- One speed tap of a pump's rotary selector switch: it takes current from a sliding bridge to a push-on lead.
- Datum: the dial's axis and the plane on which the bridge slides.
- Bridge: a dimple 1.6 mm across slides on to the contact at 10 mm radius and presses with 1.3 N.
- Lead: a standard 2.8 x 0.8 mm push-on connector, plugged on from above at 19.5 mm radius.
- The contact lies in a moulded insulating base, with its top in the datum plane. Neighbouring taps stand at 45° to either side and should be at least 3 mm away. The low-speed tap has the common contact on one side instead, at 45° and with the same distance to keep: a strip 2.8 mm wide that runs in past the axis, with an ear 5.6 mm wide from 3 to 5 mm radius.
- The switch cover's wall ends at 16.5 mm radius.
- Up to 1.8 A at 115 V, in air of up to about 95 °C.
- Three in each pump, so 300,000 a year.

The connector fixes the strip: 0.8 mm thick and 2.8 mm wide. I use the same strip for the whole contact, so it is one stamping with one bend. It lies flat from 8.5 mm radius, 1.5 mm inside the bridge's track, and turns up at 19.5 mm into a tab 8 mm high, outside the cover. The connector would catch on a square tip, the full 0.8 x 2.8 mm, and scrape the silver. So the tip has a bevel 0.2 mm deep and 0.5 mm long on both broad faces, and 0.5 mm off both corners, which leaves 0.4 x 1.8 mm to enter the connector first.

At 45° the inner ends of neighbouring taps stay 3.9 mm apart. Starting further in would bring them closer. The common contact's ear comes closest, 3.0 mm from the inner end of the low-speed tap, which leaves nothing to spare.

Brass C260 bends well and is springy enough for repeated plugging. Silver plating keeps the resistance low at 1.3 N, where bare brass would tarnish.

An ear 5.6 mm wide and 2 mm long crosses the strip at 14.5 mm radius. It keys the contact in the base against sliding along its bed, and adds press fit against the pull of the connector.

The part in FreeCAD (millimetres):

```python
"""Fixed contact. x = 0 is its inner end, 8.5 mm from the dial's axis; z = 0 is the plane on which the bridge slides."""

import math

import FreeCAD as App
import Part
from FreeCAD import Vector

CONTACT_T, CONTACT_W, CONTACT_TAB, CONTACT_EAR, TAB_R = 0.8, 2.8, 8, (6, 2, 5.6), 19.5  # 2.8 x 0.8 push-on tab
TRACK_R = 10
TIP_L, TIP_BEVEL = 0.5, 0.2  # the tab's tip leads the connector on
CONTACT_L = TAB_R - TRACK_R + 1.5

length = CONTACT_L

t, end = CONTACT_T, length + CONTACT_T / 2
y = -CONTACT_W / 2

# The bend's two arcs share one centre
bend = Vector(end - 2 * t, y, t)
diagonal = Vector(math.sqrt(0.5), 0, -math.sqrt(0.5))
outer = Part.Arc(bend + Vector(0, 0, -2 * t), bend + diagonal * (2 * t), bend + Vector(2 * t, 0, 0))
inner = Part.Arc(bend + Vector(t, 0, 0), bend + diagonal * t, bend + Vector(0, 0, -t))

profile = Part.Wire([
    Part.makeLine(Vector(0, y, -t), Vector(end - 2 * t, y, -t)),
    outer.toShape(),
    Part.makeLine(Vector(end, y, t), Vector(end, y, CONTACT_TAB - TIP_L)),
    Part.makeLine(Vector(end, y, CONTACT_TAB - TIP_L), Vector(end - TIP_BEVEL, y, CONTACT_TAB)),
    Part.makeLine(Vector(end - TIP_BEVEL, y, CONTACT_TAB), Vector(end - t + TIP_BEVEL, y, CONTACT_TAB)),
    Part.makeLine(Vector(end - t + TIP_BEVEL, y, CONTACT_TAB), Vector(end - t, y, CONTACT_TAB - TIP_L)),
    Part.makeLine(Vector(end - t, y, CONTACT_TAB - TIP_L), Vector(end - t, y, t)),
    inner.toShape(),
    Part.makeLine(Vector(end - 2 * t, y, 0), Vector(0, y, 0)),
    Part.makeLine(Vector(0, y, 0), Vector(0, y, -t)),
])
contact = Part.Face(profile).extrude(Vector(0, CONTACT_W, 0))

# Both corners of the tip come off at 45 degrees; the cutters reach past the tab
for side in (-1, 1):
    corner = Part.makePolygon([
        Vector(end - 2 * t, side * (CONTACT_W / 2 + out), CONTACT_TAB + up)
        for out, up in ((TIP_L, TIP_L), (TIP_L, -2 * TIP_L), (-2 * TIP_L, TIP_L), (TIP_L, TIP_L))])
    contact = contact.cut(Part.Face(corner).extrude(Vector(3 * t, 0, 0)))

# Ears of the contact, which is pressed into the base
at, ear_length, ear_width = CONTACT_EAR
ears = Part.makeBox(ear_length, ear_width, t, Vector(at - ear_length / 2, -ear_width / 2, -t))

result = contact.fuse(ears).removeSplitter()
Part.show(result)
```
